A rotating scrubbing roller in a floor robot must be wetted evenly along its length, from a bar beside it that also carries the water.

- Datum: the inner face of the head's right end plate, on the bar's axis. The plate is 4 mm thick, with a 5.5 mm hole for an M5 screw, 12 mm long, which is to hold the bar.
- At the left, a push-in fitting for 8 mm tube grips the last 8 mm, from 304 to 312 mm.
- The head's left end plate, from 304 to 308 mm, comes off to free the roller. A notch in it, 13.6 mm wide and open at the top, passes over the fitting.
- The roller is 80 mm across and runs from 2 to 302 mm. Its axis lies 17 mm behind the bar's and 42 mm below.
- The head's roof is 6 mm above the bar's axis.
- Water at up to 85 °C with detergent, 1 bar, in short pulses of 0.8 l/min.
- The roller is changed often, and the water line should stay shut meanwhile.
- 2,000 a year.

The fitting asks for an 8 mm tube, and an 8 mm tube also clears the roller, by 45.3 − 40 − 4 = 1.3 mm. So the bar is 304 tube, sawn to 312 mm, with no end pieces. A plain sawn edge could cut the fitting's O-ring, and the collet's teeth hardly bite into stainless steel. So the left end has a 0.5 mm chamfer, and a groove 0.3 mm deep for the teeth, from 306 to 307.5 mm. Between the two, 312 − 0.5 − 307.5 = 4 mm of full diameter is left for the O-ring. Where the teeth lie is my assumption: before the bar is made, the groove's place must be checked against the fitting maker's drawing.

A 2 mm wall leaves a 4 mm bore, which needs little opening for an M5 thread. The screw through the end plate, with sealant on its thread, then holds the bar and plugs it at once, so bar and fitting stay put while the roller is changed. It enters 8 mm, well short of the first jet.

Ten jets of 1.2 mm stand 30 mm apart, from 17 to 287 mm, so the outer ones lie 15 mm inside the roller's ends. They aim at its axis, the shortest way to the pile. Together they open 11.3 mm², just under the bore's 12.6 mm², so the far jets should still get their share; I would test how even it is.

Turning the left end, drilling and tapping are quick at this volume, and stainless steel takes the hot detergent uncoated.

CAD program (FreeCAD, mm):

```python
"""Spray bar. It lies along x, which points left; x = 0 is the middle of the head, and the right end plate's inner face is at x = -152. y points backward, z up."""

import FreeCAD as App
import Part
from FreeCAD import Vector

HEAD_X = 152
SCRUB_AT = (157, 40)
SPRAY_AT = (140, 82)
X = Vector(1, 0, 0)

SPRAY_END, SPRAY_HOLES = HEAD_X + 8, range(-135, 136, 30)
GROOVE_X, GROOVE_W, GROOVE_D = HEAD_X + 2, 1.5, 7.4  # for the fitting's teeth: start, width and floor diameter; the place is assumed, and must be checked against the maker's drawing
SPRAY_AIM = Vector(0, SCRUB_AT[0] - SPRAY_AT[0], SCRUB_AT[1] - SPRAY_AT[1])

right_end = Vector(-HEAD_X, 0, 0)
bar = Part.makeCylinder(4, HEAD_X + SPRAY_END, right_end, X)
end_edges = [e for e in bar.Edges if abs(e.CenterOfMass.x - SPRAY_END) < 0.01]
bar = bar.makeChamfer(0.5, end_edges)  # spares the fitting's O-ring

bore = Part.makeCylinder(2, HEAD_X + SPRAY_END, right_end, X)
bar = bar.cut(bore)

groove_at = Vector(GROOVE_X, 0, 0)
groove = Part.makeCylinder(5, GROOVE_W, groove_at, X).cut(
    Part.makeCylinder(GROOVE_D / 2, GROOVE_W, groove_at, X)
)
bar = bar.cut(groove)

bar = bar.cut(Part.makeCylinder(5 / 2, 11, right_end, X))
for x in SPRAY_HOLES:
    bar = bar.cut(Part.makeCylinder(1.2 / 2, 5, Vector(x, 0, 0), SPRAY_AIM))

result = bar
Part.show(result)
```
